Background: a small motor hangs under a coffee machine's moulded frame and spins the capsule above it. The motor's own screw holes don't line up with the frame's posts, so a part is needed between them.

- Datum: the motor's axis.
- Motor: 36 mm across, 220 g, with a centring boss 13 mm across and 2 mm high. Two M3 threads, 6 mm deep, lie 12.5 mm either side of the axis, at 90° and 270°.
- Frame: three posts with flat ends, 23.5 mm from the axis at 0°, 120° and 240°, for 2.9 mm tapping screws from below.
- Torque up to 16 mNm, speed up to 7,000 rpm, in a warm housing.
- The motor must be centred by its boss and stay tight for life.
- Yearly need: 200,000.

The loads are tiny: 16 mNm shared by three posts at 23.5 mm is about 0.2 N each, and the motor weighs 2.2 N. What matters is that the M3 screws stay tight in a warm, vibrating place, where a plastic plate would creep under their heads. So I use galvanised steel, 1.5 mm thick, stamped flat in one strip tool.

The outline is a triangle with 5.5 mm corners centred on the post holes. That leaves 3.8 mm of steel outside each 3.4 mm hole and puts the post screws clear of the motor's body, where a driver reaches them from below.

A 13.2 mm hole in the middle takes the boss and centres the motor. All holes are wider than the sheet is thick, and at least 4 mm of steel stays between the centre hole and the motor's screw holes.

CAD program (CadQuery, mm):

```python
"""Motor plate."""

import cadquery as cq

MOTOR_PITCH = 25
MOTOR_PLATE_T = 1.5
MOTOR_POST_R = 23.5
MOTOR_LOBE, MOTOR_BOSS, MOTOR_CLEAR = 5.5, 13.2, 3.4

plate = (
    cq.Workplane("XY")
    .polygon(3, 2 * (MOTOR_POST_R + 2 * MOTOR_LOBE))
    .extrude(MOTOR_PLATE_T)
    .edges("|Z")
    .fillet(MOTOR_LOBE)
)

plate = (
    plate.faces(">Z")
    .workplane(origin=(0, 0, 0))
    .hole(MOTOR_BOSS)
    .polarArray(MOTOR_POST_R, 0, 360, 3)
    .hole(MOTOR_CLEAR)
    .pushPoints([(0, -MOTOR_PITCH / 2), (0, MOTOR_PITCH / 2)])
    .hole(MOTOR_CLEAR)
)

result = plate
```
